- Keeps hose water out of the display's opening in the top of a garden robot.
- Lower face: a flat plastic deck with a rectangular opening of 56 × 58 mm, corner radius 3 mm.
- Upper face: a rib on the console's underside runs round the opening. Its tip is 1.6 mm wide, from 2.2 to 3.8 mm outside the opening's edge, and stops 1.4 mm above the deck.
- The console is held by four small screws in plastic, so the closing force must stay low.
- Screw posts stand 6.4 mm outside two of the opening's edges.
- The joint is opened only for repair.
- Quantity: 20,000 a year.

Four small screws cannot squeeze solid rubber evenly over a frame this long, so I use soft closed-cell foam. It takes up no water and follows small waves in both mouldings.

At 2 mm thick it is pressed to 1.4 mm under the rib, a squeeze of 30 %. The frame is 4 mm wide and runs from 1 to 5 mm outside the opening. The rib therefore has 1.2 mm of foam to spare on either side if the gasket is laid a little off. The inner edge stays clear of the opening, so no foam hangs into it, and the outer edge stays 1.4 mm from the screw posts.

The outline is flat with plain corners, so a steel-rule die cuts it from sheet in one stroke.

The part in build123d (millimetres):

```python
"""Console gasket. z = 0 is the deck; x = 0 is the robot's drive axle, so the middle of the opening lies at x = -92."""

import math
from build123d import *

DRAFT = 1.0
HATCHWAY = (-120, -64, -29, 29)  # the opening in the deck, for the display board


def tan(degrees):
    return math.tan(math.radians(degrees))


def rect(x0, x1, y0, y1, r):
    return [(x0, y0, r), (x1, y0, r), (x1, y1, r), (x0, y1, r)]


def sides(corners):
    """A point, the direction and the inward normal of each side of an anticlockwise outline."""
    points = [Vector(c[0], c[1]) for c in corners]
    ways = [(b - a).normalized() for a, b in zip(points, points[1:] + points[:1])]
    return [(p, w, Vector(-w.Y, w.X)) for p, w in zip(points, ways)]


def outline(corners, z=0.0, inset=0.0):
    """The rounded outline at height z, moved in by inset (one number, or one for each side)."""
    lines, arcs = sides(corners), []
    insets = inset if isinstance(inset, list) else [inset] * len(corners)
    for k, (p, w, n) in enumerate(lines):
        _, w0, n0 = lines[k - 1]
        turn = math.atan2(w0.cross(w).Z, w0.dot(w))
        corner = p + (w0 * insets[k] - w * insets[k - 1]) * (-1 / math.sin(turn)) + Vector(0, 0, z)
        r = max(corners[k][2] - math.copysign(1, turn) * (insets[k] + insets[k - 1]) / 2, 0.5)
        run = r * math.tan(abs(turn) / 2)
        arcs.append((corner - w0 * run, corner + (w - w0).normalized() * (r / math.cos(turn / 2) - r), corner + w * run))
    edges = []
    for arc, following in zip(arcs, arcs[1:] + arcs[:1]):
        edges += [Edge.make_three_point_arc(*arc), Edge.make_line(arc[2], following[0])]
    return Wire(edges)


def prism(corners, z0, z1, draft=DRAFT, inset=0.0):
    """An outline drawn from z0 to z1, narrowing by the draft."""
    if not draft:
        return Solid.extrude(Face(outline(corners, z0, inset)), (0, 0, z1 - z0))
    return Solid.make_loft([outline(corners, z0, inset), outline(corners, z1, inset + abs(z1 - z0) * tan(draft))], True)


def grown(x0, x1, y0, y1, r, by):
    return rect(x0 - by, x1 + by, y0 - by, y1 + by, r + by)


GASKET_T = 2
CONSOLE_GASKET = [grown(*HATCHWAY, 3, by) for by in (5, 1)]


def foam_frame(outer, inner):
    with BuildPart() as gasket:
        add(prism(outer, 0, GASKET_T, 0))
        add(prism(inner, 0, GASKET_T, 0), mode=Mode.SUBTRACT)
    return gasket.part


result = foam_frame(*CONSOLE_GASKET)
```
